- Holds two slotted optical switches that mark the ends of a burette piston's travel.
- Datum: piston axis, z = 0 on the top of the drive's bearing plate.
- A 3 mm pin on the carriage points to -y at x = -13, with its tip at y = -21. It moves from z = 13.5 to 63.5 in normal use.
- The beams must lie at x = -13, z = 11 and z = 66, within about 0.5 mm.
- Each switch has a base 25 x 6.4 mm, long side along x, with two M3 holes 19 mm apart. Its slot is 5 mm wide and starts 3.5 mm above the mounting face; the switch is 11 mm tall.
- The plate has M3 threads at x = -20 and -6, y = -36, and ends at y = -41.
- A pillar's side stands at x = -27. Another plate lies at z = 74.
- Load: only the pull of the leads. Yearly need: 1,500.

Two switches stacked above each other on an upright face need a simple angle. It is laser-cut and folded from 3 mm DC01, thick enough to tap M3 directly, and zinc plated.

The upright's face lies at y = -26. The slot's floor is then at -22.5, which clears the pin's tip by 1.5 mm.

The switch threads are at x = -22.5 and -3.5, at heights of 11 and 66 mm. They are drilled after bending, measured from the foot, so the bend's error does not shift the trip points.

The inside bend radius is 3 mm, so the outer face is flat from z = 6. The lower switch begins at 7.8 and sits fully on it. The upright ends at 70, just above the upper switch and 4 mm under the plate.

At 26 mm wide the bracket covers the switches and stays 1 mm from the pillar. Two 3.4 mm holes in the foot take the M3 screws. Their edges lie only 2.3 mm from the start of the bend, which would pull holes cut in the flat sheet oval, so they too are drilled after bending, from below.

The model, in build123d:

```python
"""Switch bracket."""

import math
from build123d import *

WALL = 3
FOOT_H = 10
STROKE, OVERTRAVEL = 50, 3
BASE_Z, BASE_T = FOOT_H + WALL, 6
BASE_TOP = BASE_Z + BASE_T
FRAME_HALF = 41
SPACER_L = 23
BEARING_PLATE_T = 16
BEARING_PLATE_Z = BASE_TOP + SPACER_L
BEARING_TOP = BEARING_PLATE_Z + BEARING_PLATE_T
LEAD_COLLAR = 2.5
NUT_Z = BEARING_TOP + LEAD_COLLAR + OVERTRAVEL
NUT_FLANGE = 3
CARRIAGE_Z = NUT_Z + NUT_FLANGE
CARRIAGE_T = 10
FLAG_X = -13
FLAG_D = 3
FLAG_Z = CARRIAGE_Z + CARRIAGE_T / 2
OPTO_PITCH = 19
BRACKET_T, BRACKET_W, BRACKET_Y, BRACKET_H = 3, 26, -26, 70
BRACKET_SCREWS = [(FLAG_X + x, -36) for x in (-7, 7)]
UP = (Align.CENTER, Align.CENTER, Align.MIN)


def bored(d, z0, z1, at=((0, 0),), mode=Mode.SUBTRACT):
    """Straight holes from z0 to z1."""
    with Locations(*[(x, y, min(z0, z1)) for x, y in at]):
        return Cylinder(d / 2, abs(z1 - z0), align=UP, mode=mode)


def folded(plane, path, t, r):
    """Section of a sheet t thick along its middle line, with inside radius r at each bend."""
    points = [Vector(p) for p in path]
    lefts = [(b - a).normalized().rotate(Axis.Z, 90) for a, b in zip(points, points[1:])]
    mitres = [lefts[0], *((a + b) / (1 + a.dot(b)) for a, b in zip(lefts, lefts[1:])), lefts[-1]]
    turns = [math.copysign(1, a.cross(b).Z) for a, b in zip(lefts, lefts[1:])]
    with BuildSketch(plane) as section:
        Polygon(*[p - m * t / 2 for p, m in zip(points, mitres)], *[p + m * t / 2 for p, m in zip(points, mitres)][::-1], align=None)
        for point, mitre, turn in zip(points[1:], mitres[1:], turns):
            for side, radius in ((turn, r), (-turn, r + t)):
                fillet(section.vertices().sort_by_distance(point + mitre * side * t / 2)[0], radius)
    return section.sketch


BRACKET_PATH = [(-FRAME_HALF, BRACKET_T / 2), (BRACKET_Y - BRACKET_T / 2, BRACKET_T / 2), (BRACKET_Y - BRACKET_T / 2, BRACKET_H)]
LIMIT_TRIP = FLAG_D / 2 + 1  # the flag's edge cuts the beam 1 past the stroke's end and 2 before the stop; on that way the controller takes up the backlash after each fill
LIMIT_ZS = [FLAG_Z - LIMIT_TRIP, FLAG_Z + STROKE + LIMIT_TRIP]
BRACKET_TAPS = [(FLAG_X + side * OPTO_PITCH / 2, z - BEARING_TOP) for z in LIMIT_ZS for side in (-1, 1)]

with BuildPart() as bracket:
    extrude(folded(Plane.YZ.offset(FLAG_X), BRACKET_PATH, BRACKET_T, BRACKET_T), BRACKET_W / 2, both=True)
    with BuildSketch(Plane.XZ.offset(-BRACKET_Y)), Locations(*BRACKET_TAPS):
        Circle(1.5)
    extrude(amount=BRACKET_T, mode=Mode.SUBTRACT)
    bored(3.4, 0, BRACKET_T, BRACKET_SCREWS)

result = bracket.part
```
